The reach screw of a robot arm is held lengthwise at one end only, by two angular-contact bearings of 35 x 72 x 15 mm side by side. This part holds them on a 12 mm steel wall, with the screw's axis 45 mm in front of the wall's face. A pocket 2 mm deep can be milled in the wall to suit, and its ends may take thrust. A cap with four M8 screws on a 62 mm square clamps the bearings from the pulley's end. The carriage passes 45 mm from the axis on the other side, and its guide blocks leave 116 mm between them. Thrust is 13 kN steady and 40 kN at peak, both ways. Build quantity: 200 a year.

Forty kilonewtons should not hang on screw friction alone. The block's foot therefore stands 2 mm deep in the wall's pocket. Over its 112 mm width the pocket's edge sees 40,000 / (112 x 2) = 179 MPa, which S355 carries.

The block is sawn from bright flat, faced, bored, and ground to length so that it fits the pocket with little play. It measures 112 x 89 x 56 mm and stays 3 mm clear of the carriage. Four M10 screws in counterbores hold it down.

The bearing seat is 72 mm wide and 29 mm deep, against a shoulder left by the 62 mm through bore. Two bearings are 30 mm wide, so they stand 1 mm proud and the cap clamps them instead of the block. At peak pull each M8 takes 10 kN.

CAD program (build123d, mm):

```python
"""Fixed support. z runs along the screw's axis from the block's face at the pulley's end; the wall's face lies at y = 45, and the foot points to +y."""

from collections import namedtuple
from math import acos, atan2, cos, degrees, dist, hypot, radians, sin, tan
from build123d import *

def polar(centre, radius, angle):
    return centre[0] + radius * cos(radians(angle)), centre[1] + radius * sin(radians(angle))


def grid(xs, ys):
    return [(x, y) for x in xs for y in ys]


def both(size):
    return -size, size


Y = Vector(0, 1, 0)
Z = Vector(0, 0, 1)
PITCH = {3: 0.5, 4: 0.7, 5: 0.8, 6: 1, 8: 1.25, 10: 1.5, 12: 1.75, 16: 2}  # ISO 261
CLEAR = {3: 3.4, 4: 4.5, 5: 5.5, 6: 6.6, 8: 9, 10: 11, 12: 13.5, 16: 17.5}  # ISO 273
SINK = {6: (11, 6.5), 8: (14, 8.5), 10: (17.5, 11), 12: (20, 13)}  # counterbores: diameter, depth
LEAD_IN = 0.8
FOOT_PIN = (-75, 1245)
WALL_Y = -115
Slide = namedtuple("Slide", "name pin angle travel rail rail_shift screw lead teeth belt support rows buffer strikes")
REACH = Slide("Reach", FOOT_PIN, 0, (-85, 135), 600, -20, 45, 12, 36, 552, "Fixed support", 2, (41, 60), both(35))
SCREW_Z = 70
CENTRE_H = -WALL_Y - SCREW_Z
SUPPORT_W = 112
SUPPORT_TOP = 42
SEAT_DEPTH = 2
CAP_SCREWS = grid(both(31), both(31))
THRUST_BEARING = (35, 72, 15)
NIP = 1
HANG = (Align.CENTER, Align.CENTER, Align.MAX)


def wrap(*rounds):
    """An outline anticlockwise round circles (x, y, r); r = 0 is a corner and a negative r a hollow."""
    tangents = []
    for (x0, y0, r0), (x1, y1, r1) in zip(rounds, rounds[1:] + rounds[:1]):
        out = degrees(atan2(y1 - y0, x1 - x0) - acos((r0 - r1) / hypot(x1 - x0, y1 - y0)))
        tangents.append((polar((x0, y0), r0, out), polar((x1, y1), r1, out)))
    with BuildSketch() as outline:
        with BuildLine():
            for (start, end), (onward, _) in zip(tangents, tangents[1:] + tangents[:1]):
                straight = Line(start, end)
                if dist(end, onward) > 1e-6:
                    TangentArc(end, onward, tangent=straight % 1)
        make_face()
    return outline.sketch


def polygon(*corners):
    """An outline through corners (x, y) or, rounded, (x, y, r)."""
    with BuildSketch() as outline:
        Polygon(*[corner[:2] for corner in corners], align=None)
        for x, y, r in (corner for corner in corners if len(corner) == 3):
            fillet(outline.vertices().sort_by_distance((x, y, 0))[0], r)
    return outline.sketch


def panel(x0, x1, y0, y1, r=0):
    return wrap((x0 + r, y0 + r, r), (x1 - r, y0 + r, r), (x1 - r, y1 - r, r), (x0 + r, y1 - r, r))


def pad(sketch, start, end, plane=Plane.XY, mode=Mode.ADD):
    extrude(plane.offset(start) * sketch, amount=end - start, dir=plane.z_dir, mode=mode)


def on(points, z):
    return [(x, y, z) for x, y in points]


def mouths(points, out):
    return Locations(*[Plane(point, z_dir=out) for point in points])


def drill(points, out, d, depth):
    """Plain holes, in a face that looks along out."""
    with mouths(points, out):
        Cylinder(d / 2, depth, align=HANG, mode=Mode.SUBTRACT)


def sink(points, out, section):
    with mouths(points, out):
        add(Solid.revolve((Plane.XZ * polygon((0, 0), *section)).face(), 360, Axis.Z), mode=Mode.SUBTRACT)


def tap(points, out, m, depth):
    """Blind threads, drilled three pitches deeper."""
    core, floor = (m - PITCH[m]) / 2, -depth - 3 * PITCH[m]
    sink(points, out, [(m / 2, 0), (m / 2, -depth), (core, -depth), (core, floor), (0, floor - core * tan(radians(31)))])


def counterbore(points, out, m, depth):
    d, low = SINK[m]
    sink(points, out, [(d / 2, 0), (d / 2, -low), (CLEAR[m] / 2, -low), (CLEAR[m] / 2, -depth), (0, -depth)])


def seat(points, out, d, depth):
    """H7 bores with a lead-in."""
    sink(points, out, [(d / 2 + LEAD_IN, 0), (d / 2, -LEAD_IN), (d / 2, -depth), (0, -depth)])


def fixed_length(slide):
    return slide.rows * THRUST_BEARING[2] + 26


def fixed_screws(slide):
    return grid((12, fixed_length(slide) - 12), both(45))


def support_block(length, screws):
    pad(panel(*both(SUPPORT_W / 2), -SUPPORT_TOP, CENTRE_H + SEAT_DEPTH), 0, length)
    counterbore([(y, -SUPPORT_TOP, x) for x, y in screws], -Y, 10, SUPPORT_TOP + CENTRE_H + SEAT_DEPTH)


slide = REACH

with BuildPart() as support:
    support_block(fixed_length(slide), fixed_screws(slide))
    drill([(0, 0, 0)], -Z, 62, fixed_length(slide))
    seat([(0, 0, 0)], -Z, THRUST_BEARING[1], slide.rows * THRUST_BEARING[2] - NIP)
    tap(on(CAP_SCREWS, 0), -Z, 8, 18)

result = support.part
```
